- Job: the rear edge of a satellite's frame, which hangs on a stacking post at its middle.
- Datum: x from the middle, height from the deck below. Length is 2,400 mm, between the outer faces of the side members. Space is 25 mm deep and 100 high.
- The post's foot lies on the outer face. Six M10 screws, put in from inside the craft, sit at x ±75 and heights 18, 46 and 74. Their heads are 16 mm across and 10 high.
- A backing bar, 370 × 80 × 12 mm, spreads the screws' load behind the post.
- In launch the post brings 7.7 kN, 102 mm outside the face. Keels at x ±170 take the moment on.
- Battery covers, centred on x ±300 and ±900, each take three M4 screws 250 mm apart, 18.5 mm in from the outer face.
- Switch leads of 2 mm enter the top and leave the inner face, height 76, at x ±198.
- 1,440 a year.

The post's load stands 102 mm off the face, so it twists the rail by about 0.78 kN m between the keels. A closed box resists twist far better than a channel. I use extruded 6061-T6, sawn and drilled, with 4 mm walls.

The deck is welded underneath and works as the lower flange. The bottom can therefore stay at 4 mm, while the top is 12 mm to balance it and to hold the cover screws.

The hollow is 17 × 84 mm, so the 12 × 80 backing bar slides in from an open end. That leaves 5 mm behind it, less than a screw head's 10. The inner wall therefore has 18 mm holes, through which the heads go in and stand. The outer wall has 11 mm clearance holes. Two 5 mm holes on each side take the bushed switch leads.

CAD program (OpenSCAD, mm):

```openscad
// Rear rail. The origin is the middle of its length and section, 50 above the deck; the outer face looks to -Y.
//
// REAR_Y, FLOOR and SWITCH_LEAD are in the craft's axes, where the outer face lies at y = 720 and the deck's top at z = 90.

$fn = 96;
eps = 0.01;

function row(count, pitch, middle = 0) =
    [for (k = [0 : count - 1]) middle + (k - (count - 1) / 2) * pitch];

CLEAR_10 = 11;  // ISO 273 medium
REAR_Y = 720;
STEP_X = 1200;
FLOOR = 90;
RAIL_W = 25;
RAIL_H = 100;
SPAR_WALL = 4;  // rear rail, short keels and front spar: the deck is their lower flange
SPAR_CAP = 12;
RAIL_MID = FLOOR + RAIL_H / 2;
BATTERY_BAY = 600;
COVER_EDGE = 6;
COVER_PITCH = 250;
BATTERY_X = row(4, BATTERY_BAY);
LEAD_HOLE = 5;
DOUBLER_Z = (SPAR_WALL - SPAR_CAP) / 2;
MID_POST_BOLTS = [for (x = [-75, 75], z = row(3, 28, DOUBLER_Z)) [x, z]];
SWITCH_LEAD = [198, 713, 166];

module oblong(width, height, radius, x = 0, y = 0) {
    translate([x, y])
        offset(r = radius) offset(delta = -radius)
            square([width, height], center = true);
}

// Drills at the spots, from z = 0 downward.
module holes(spots, diameter, depth) {
    for (p = spots)
        translate([p[0], p[1], -depth])
            cylinder(d = diameter, h = depth + eps);
}

module rail_face() {
    translate([0, -RAIL_W / 2, 0]) rotate([90, 0, 0]) children();
}

module rail_back() {
    rotate([90, 0, 0]) children();
}

module rail_top() {
    translate([0, 0, RAIL_H / 2]) children();
}

module rail_section() {
    oblong(RAIL_W, RAIL_H, 0.5);
}

module spar_void() {
    oblong(RAIL_W - 2 * SPAR_WALL, RAIL_H - SPAR_WALL - SPAR_CAP, 1, 0, DOUBLER_Z);
}

// A length of chassis extrusion along X; its outer face looks to -Y.
module rail(length) {
    rotate([90, 0, 90])
        linear_extrude(height = length, center = true)
            difference() {
                rail_section();
                spar_void();
            }
}

function cover_screws(middles, y) =
    [for (middle = middles, x = row(3, COVER_PITCH, middle)) [x, y]];

difference() {
    rail(2 * STEP_X);
    rail_top() holes(cover_screws(BATTERY_X, COVER_EDGE), 4, SPAR_CAP + 1);
    rail_face() holes(MID_POST_BOLTS, CLEAR_10, RAIL_W);
    rail_back() holes(MID_POST_BOLTS, 18, RAIL_W);  // the screws' heads pass the inner wall
    rail_top()
        holes([for (side = [-1, 1]) [side * SWITCH_LEAD[0], REAR_Y - RAIL_W / 2 - SWITCH_LEAD[1]]],
              LEAD_HOLE, SPAR_CAP + 1);
    rail_back()
        holes([for (side = [-1, 1]) [side * SWITCH_LEAD[0], SWITCH_LEAD[2] - RAIL_MID]],
              LEAD_HOLE, RAIL_W);
}
```
